The middle frame of a 140 g toy quadcopter parts across the craft; this is its front half. In mm: x from the middle, y rearward from the parting plane, z from the floor.

- Two 8 mm arm tubes lie in the parting plane, rising outward at 14 degrees to x ±90, z 110, and end 5.6 from the middle. Cross holes of 3.5, at 4 and 9.5 from their ends, must stop them turning.
- Four 1.7 screws join the halves at x ±17.3, z 85.2 and 98.6, with heads in front. The lower two also hold a 2.2 thick link in the joint.
- A cell 25 wide lies at z 71.2 to 80.2, forward to y -24.5. It gets warm.
- Circuit board: underside z 106.5, screws at x ±11.5, y -19. Wires rise to it.
- Belly skin: inner face z 63.2, 2.3 screws at (±10.5, -13) and (0, -6).
- Trim plates: 1.9 pegs at y -12, z 78.
- Nose hood: ends at y -3, with its lower edges at x ±20, z 105.8. Each needs a stay under it.
- Load: 25 N fore or aft at x 90.
- 50,000 a year; at most four mould slides.

The arm load governs. From x 90 to the frame's wall is 77.7 mm along the tube, so 25 N gives 1,940 N mm. A web 1.2 mm thick runs along each tube's half sleeve and reaches 13 mm from the parting plane. Counted as a plain strip of that depth, with half the moment, it sees 970/34 = 29 MPa, against about 40 for ABS.

The parting plane runs through the tubes' axes, so each sleeve is an open half round. The halves stay 0.3 mm apart when screwed, so that they grip the tubes and not each other. Pegs 3.6 mm at the root wedge in the 3.5 mm holes.

Injection-moulded ABS with 0.95 mm walls suits so many bosses. A window across the front lets the mould reach the sleeves' beam. Two ledges at z 81 keep the cell down, a slot in the floor lets out its heat, and a hatch in the deck passes the wires. A cross rib ties the two outer belly bosses together.

CAD program (CadQuery, mm):

```python
"""Front chassis."""

import math
import cadquery as cq

WALL, SKIN = 0.95, 0.8  # SKIN: the polypropylene shells, which give in a crash
RIB_T = 1.1  # at the root
DRAFT = 1.0
FINE_DRAFT = 0.6  # ribs, bosses, bores and long walls
LEAD_IN = 0.3
PILOT_D = 1.35
CLEAR_D = 1.9
BOSS_D = 3.6
BIG_PILOT_D = 1.85
BIG_BOSS_D = 4.4
HUB = 90  # rotor axes from the centre, along x and y
TUBE_Z = 110
TUBE_D = 8
DIHEDRAL = 14  # the cross tubes rise outward
CROSS_START, CROSS_L = 6, 81  # along the arm tube, from x 90, z 110
CROSS_PEGS = (4, 9.5)
PEG_D = 3.6
SLIT = 0.3  # between the halves of a clamp, so that they bear on the tube
SAW_GAP, LIP_D = 0.3, 6.8  # room at each end of a tube, and the lip that keeps the wires off its edge
TEE_STUB_D = 10
EAR_AT, EAR_OFF, EAR_D = 16.5, 6.5, 4  # clamp screws above and below the cross tube
LINK_L = 60
LINK_T = 2.2
BODY_HALF, CHEEK_Y, HOOD_END = 20, -32, -3
KEEL_Z = 62
KEEL_END = 29
WINDOW = [(-39, 69.4), (-46, 79.5), (-45, 97), (-34.5, 105.5)]  # front edge of the side opening, y and z
PLATE_FIX_Z, PLATE_PEG_Y, PLATE_PEG_D = 78, -12, 1.9
CHASSIS_HALF, CHASSIS_L, CHASSIS_Z, DECK_Z = 14.6, 26, 70, 103  # length of one half
FRONT_HATCH_YS = (-15.5, 1)
BAY_TOP_Z = 81
LEDGE_W = 4
LEDGE_L = 12
BAY_VENT_HALF, BAY_VENT_YS, FRONT_WINDOW_ZS = 7, (-23, -15.5), (82.2, 97.6)
ROOT_AT, ROOT_SCREW_Y = 63.5, -9  # the arm's sleeve ends ROOT_AT from x 90, z 110, along the tube
ROOT_WEB_T, ROOT_WEB_MOUTH, ROOT_WEB_L = 1.2, 5.4, 13  # before and behind the sleeves, against a knock on an arm
WIRE_NOTCH_HALF, WIRE_NOTCH_ZS = 3.3, (87.5, 97)  # where the wires leave the cross tubes
STAY_X, STAY_Y = 18.2, -6  # stays under the hood
SKID_SCREW_X = 10.5
SKID_SCREW_Y = 13
BRACKET_SCREW_Y = -6
BOARD_Z = 106.5
BOARD_HOLE_X = 11.5
BOARD_HOLE_Y = 19
UP = (0, 0, 1)
DOWN = (0, 0, -1)
RIGHT = (-1, 0, 0)
ASTERN = (0, 1, 0)
SIDES = (1, -1)


def cos(degrees):
    return math.cos(math.radians(degrees))


def tan(degrees):
    return math.tan(math.radians(degrees))


ARM = cq.Plane((HUB, 0, TUBE_Z), (1, 0, tan(DIHEDRAL)), (-tan(DIHEDRAL), 0, 1))
ROOT_SCREW_X, _, LINK_SCREW_Z = ARM.toWorldCoords((-EAR_AT - LINK_L, 0, -EAR_OFF)).toTuple()
ROOT_SCREW_ZS = (LINK_SCREW_Z, LINK_SCREW_Z + 2 * EAR_OFF / cos(DIHEDRAL))


def symmetric(half):
    """A list of points and its mirror image about the second axis."""
    return [*half, *[(-x, y) for x, y in reversed(half)]]


def block(x0, x1, y0, y1, z0, z1):
    return cq.Workplane("XY", origin=(x0, y0, z0)).box(x1 - x0, y1 - y0, z1 - z0, centered=False)


def post(at, way, diameter, length, draft):
    """A boss or pin from a point along a way; it widens as it goes."""
    cone = cq.Solid.makeCone(diameter / 2, diameter / 2 + length * tan(draft), length, cq.Vector(at), cq.Vector(way))
    return cq.Workplane(obj=cone)


def pilot(at, way, depth, diameter=PILOT_D):
    """A hole with a lead-in at its mouth."""
    r, at, way = diameter / 2, cq.Vector(at), cq.Vector(way)
    bore = cq.Workplane(obj=cq.Solid.makeCylinder(r, depth, at, way))
    return bore.union(cq.Workplane(obj=cq.Solid.makeCone(r + LEAD_IN / 2, r, LEAD_IN, at, way)))


def arm_turned(profile):
    """A profile of (radius, length) revolved about the arm's tube, length running inward."""
    return (
        cq.Workplane(ARM)
        .polyline([(-length, radius) for radius, length in profile])
        .close()
        .revolve(360, (0, 0, 0), (1, 0, 0))
    )


def keel_floor(y):
    """Height of the keel's inner face, which has draft toward the tail."""
    return KEEL_Z + SKIN + (KEEL_END - y) * tan(FINE_DRAFT)


def body_half(y):
    return BODY_HALF + (y - CHEEK_Y) * tan(FINE_DRAFT)


def hood_edge(y):
    return WINDOW[-1][1] + (y - WINDOW[-1][0]) * tan(FINE_DRAFT)


def chassis_half(y):
    return CHASSIS_HALF - abs(y) * tan(FINE_DRAFT)


def root_hollows():
    """Tube saddles, link gaps, clamp screw holes and the wires' notch."""
    floor, middle = CROSS_START + CROSS_L + SAW_GAP, HUB / cos(DIHEDRAL) + 1
    hollows = arm_turned([(0, ROOT_AT - 1), (TUBE_D / 2, ROOT_AT - 1), (TUBE_D / 2, floor), (LIP_D / 2, floor), (LIP_D / 2, middle), (0, middle)])
    # room for the link's eye under a cross tube
    start, end = ROOT_AT - 1, EAR_AT + LINK_L + EAR_D / 2 + 0.3
    gap = (
        cq.Workplane(ARM)
        .workplane(offset=-EAR_OFF - EAR_D)
        .center(-(start + end) / 2, 0)
        .rect(end - start, LINK_T)
        .extrude(EAR_OFF + EAR_D - 2)
    )
    hollows = hollows.union(gap)
    for z in ROOT_SCREW_ZS:
        hollows = hollows.union(post((ROOT_SCREW_X, ROOT_SCREW_Y, z), ASTERN, CLEAR_D - 0.1, 1 - ROOT_SCREW_Y, FINE_DRAFT))
    low, high = WIRE_NOTCH_ZS
    notch = (
        cq.Workplane("XZ", origin=(0, 1, (low + high) / 2))
        .rect(2 * WIRE_NOTCH_HALF, high - low)
        .extrude(WIRE_NOTCH_HALF + 1, taper=DRAFT)
    )
    return [hollows, hollows.mirror("YZ"), notch]


def root_beam():
    """The two arms' half sleeves meet in the middle of the chassis, and a web runs along their backs."""
    sleeve, wall, middle = TEE_STUB_D / 2, (HUB - CHASSIS_HALF) / cos(DIHEDRAL), HUB / cos(DIHEDRAL) + 2
    mouth, edge, foot = ROOT_AT + 0.6, ROOT_WEB_T / 2, ROOT_WEB_T / 2 + ROOT_WEB_L * tan(FINE_DRAFT)
    beam = arm_turned([(0, ROOT_AT), (TUBE_D / 2 - 0.2, ROOT_AT), (sleeve, ROOT_AT + 0.5), (sleeve, middle), (0, middle)])
    wedge = (
        cq.Workplane(cq.Plane(ARM.origin, ARM.yDir, ARM.xDir))
        .polyline([(0, foot), (-ROOT_WEB_L - 1, edge), (-ROOT_WEB_L - 1, -edge), (0, -foot)])
        .close()
        .extrude(-middle - 5)
    )
    web = (
        cq.Workplane(ARM)
        .polyline([(-mouth, 0), (-mouth, -ROOT_WEB_MOUTH), (-wall, -ROOT_WEB_L), (-middle, -ROOT_WEB_L), (-middle, 0)])
        .close()
        .extrude(ROOT_WEB_T, both=True)
        .intersect(wedge)
    )
    return beam.union(web).intersect(block(0, HUB, -CHASSIS_L, 0, CHASSIS_Z, TUBE_Z)).mirror("YZ", union=True)


def chassis_fittings():
    """All bosses outside the chassis."""
    fittings = (
        cq.Workplane("XZ", origin=(ROOT_SCREW_X - 2, 0, 0))
        .pushPoints([(0, z) for z in ROOT_SCREW_ZS])
        .slot2D(4 + EAR_D - 0.1, EAR_D - 0.1)
        .extrude(-ROOT_SCREW_Y, taper=FINE_DRAFT)
    )
    at = (body_half(PLATE_PEG_Y) - WALL - 0.02, PLATE_PEG_Y, PLATE_FIX_Z)
    socket = post(at, RIGHT, BOSS_D + 0.2, 7, FINE_DRAFT).cut(pilot(at, RIGHT, 4.7, PLATE_PEG_D + 0.2))
    fittings = fittings.union(socket).cut(block(0, CHASSIS_HALF - 0.6, -30, 30, 60, 110)).mirror("YZ", union=True)
    for side in SIDES:
        fittings = fittings.union(post((side * BOARD_HOLE_X, -BOARD_HOLE_Y, BOARD_Z), DOWN, BOSS_D, BOARD_Z - DECK_Z + 0.3, DRAFT))
    rib_y, top = -SKID_SCREW_Y, CHASSIS_Z + 0.3  # a cross rib ties the two outer belly bosses
    rib = (
        cq.Workplane("YX", origin=(0, rib_y, top))
        .rect(RIB_T, 2 * (CHASSIS_HALF - 0.3))
        .extrude(top - keel_floor(rib_y), taper=FINE_DRAFT)
    )
    fittings = fittings.union(rib)
    for x, y in [(SKID_SCREW_X, -SKID_SCREW_Y), (-SKID_SCREW_X, -SKID_SCREW_Y), (0, BRACKET_SCREW_Y)]:
        foot = (x, y, keel_floor(y))
        fittings = fittings.union(post(foot, UP, BIG_BOSS_D, top - keel_floor(y), FINE_DRAFT))
        fittings = fittings.cut(pilot(foot, UP, CHASSIS_Z - keel_floor(y), BIG_PILOT_D))
    return fittings


def hood_stay():
    """Stands on the upper clamp boss, under the edge of the nose's hood."""
    foot, top, outer = ROOT_SCREW_ZS[1], hood_edge(STAY_Y) - 0.1, body_half(STAY_Y) - 0.1
    section = [(STAY_X - RIB_T, foot), (STAY_X + 0.6, foot), (outer, DECK_Z - 1), (outer - 0.05, top), (outer - 1.2, top), (outer - 1.5, DECK_Z - 1)]
    stay = cq.Workplane("XZ").polyline(section).close().extrude(-STAY_Y, taper=FINE_DRAFT)
    return stay.cut(block(0, 30, HOOD_END - 0.2, 1, DECK_Z - 0.2, top + 1))


chassis = (
    cq.Workplane("XY", origin=(0, 0, CHASSIS_Z))
    .polyline(symmetric([(chassis_half(CHASSIS_L), -CHASSIS_L), (CHASSIS_HALF, 0)]))
    .close()
    .extrude(DECK_Z - CHASSIS_Z)
)
room = (
    cq.Workplane("XZ", origin=(0, 0, (CHASSIS_Z + DECK_Z) / 2))
    .rect(2 * (CHASSIS_HALF - WALL), DECK_Z - CHASSIS_Z - 2 * WALL)
    .extrude(CHASSIS_L - WALL, taper=FINE_DRAFT)
)
chassis = chassis.cut(room)

# Open from wall to wall in front of the arms' beam; the walls thicken toward the beam.
low, high = FRONT_WINDOW_ZS
half = chassis_half(CHASSIS_L) - WALL
window = (
    cq.Workplane("XY", origin=(0, 0, low))
    .polyline(symmetric([(half, -CHASSIS_L - 1), (half - CHASSIS_L * tan(FINE_DRAFT), 0)]))
    .close()
    .extrude(high - low)
)
chassis = chassis.union(block(0.6 - CHASSIS_HALF, CHASSIS_HALF - 0.6, WALL / 2 - CHASSIS_L, 0, low, high)).cut(window)

chassis = chassis.union(chassis_fittings()).union(root_beam())
ledge_x = CHASSIS_HALF - (WALL + LEDGE_W + 0.6) / 2
ledges = (
    cq.Workplane("ZX", origin=(0, -CHASSIS_L + WALL / 2, BAY_TOP_Z + 1.1 / 2))
    .pushPoints([(0, side * ledge_x) for side in SIDES])
    .rect(1.1, WALL + LEDGE_W - 0.6)
    .extrude(LEDGE_L, taper=FINE_DRAFT)
)  # over the cell
chassis = chassis.union(ledges)
stay = hood_stay()
chassis = chassis.union(stay).union(stay.mirror("YZ"))

chassis = chassis.cut(block(-40, 40, -SLIT / 2, SLIT / 2, KEEL_Z, BOARD_Z))
for hollow in root_hollows():
    chassis = chassis.cut(hollow)
for side in SIDES:
    chassis = chassis.cut(pilot((side * BOARD_HOLE_X, -BOARD_HOLE_Y, BOARD_Z), DOWN, BOARD_Z - DECK_Z + 1.5))
# The wires rise through the hatch to the flight board.
chassis = chassis.cut(block(-CHASSIS_HALF + 1.5, CHASSIS_HALF - 1.5, *FRONT_HATCH_YS, DECK_Z - 1.7, DECK_Z + 1))
# The vent lets the cell's heat out.
vent = block(-BAY_VENT_HALF, BAY_VENT_HALF, *BAY_VENT_YS, CHASSIS_Z - 1, CHASSIS_Z + 1.6).edges("|Z").fillet(2)
chassis = chassis.cut(vent)

for at in CROSS_PEGS:
    foot = ARM.toWorldCoords((at - CROSS_START - CROSS_L, -TUBE_D / 2 - 0.4, 0))
    peg = post(foot.toTuple(), ASTERN, PEG_D, 1.7, -2)
    chassis = chassis.union(peg).union(peg.mirror("YZ"))

result = chassis
```
